A motor controller's board, 88 by 45 mm, stands 1 mm above a metal base on four 7 mm bosses, and its heat must cross that gap. From the board's centre the bosses are at x = 40 and -40, y = 18.5 and -18.5; a bolt comes through a 9 mm hole at x = -34, y = 0; and 4 mm connector pins at battery voltage stand 0.3 mm out of the underside at x = -24, y = 5.5 and -5.5, and at x = 37, y = 0, 8 and -8. The number a year is 1,600.

Air in a 1 mm gap would insulate the board, and a bare pin could touch the base. A soft silicone gap filler answers both. It is 1.2 mm thick, so the bosses stop the board with the pad squeezed by 0.2 mm at them: full contact. Between the bosses, 80 mm apart, the pad's push bows the board up, but by less than that 0.2 mm, which does it no harm. Under the pins 0.7 mm of silicone remains.

The main field runs from x = -29 to 35 and is 42 mm wide, which ends 0.5 mm short of the bolt's hole. At the far end the corners are cut away round the bosses, and a 26 mm wide tongue goes on between them to x = 42, 3 mm past the phase pins. All corners have a 2 mm radius. The outline is cut from sheet with a rule die, and an adhesive back holds the pad while the board is lowered on.

The model, in FreeCAD:

```python
"""Thermal pad."""

import math
import FreeCAD as App
import Part
from FreeCAD import Vector

ESC_PAD_T = 1
ESC_SQUEEZE = 0.2
PAD_OUTLINE = [(-29, -21, 2), (35, -21, 2), (35, -13, 2), (42, -13, 2), (42, 13, 2), (35, 13, 2), (35, 21, 2), (-29, 21, 2)]


def outline(*corners):
    """A flat face through (x, y) corners; the third number rounds that corner."""
    points = [Vector(x, y, 0) for x, y, radius in corners]
    arcs = []
    for i, (x, y, radius) in enumerate(corners):
        corner = points[i]
        back = (points[i - 1] - corner).normalize()
        ahead = (points[(i + 1) % len(points)] - corner).normalize()
        half = back.getAngle(ahead) / 2
        setback = radius / math.tan(half)
        middle = (back + ahead).normalize() * (radius / math.sin(half) - radius)
        arcs.append((corner + back * setback, corner + middle, corner + ahead * setback))

    edges = []
    for i, (start, middle, end) in enumerate(arcs):
        edges.append(Part.Arc(start, middle, end).toShape())
        edges.append(Part.LineSegment(end, arcs[(i + 1) % len(arcs)][0]).toShape())
    return Part.Face(Part.Wire(edges))


def make_thermal_pad():
    """Gap filler with an adhesive back."""
    return outline(*PAD_OUTLINE).extrude(Vector(0, 0, ESC_PAD_T + ESC_SQUEEZE))


result = make_thermal_pad()
Part.show(result)
```
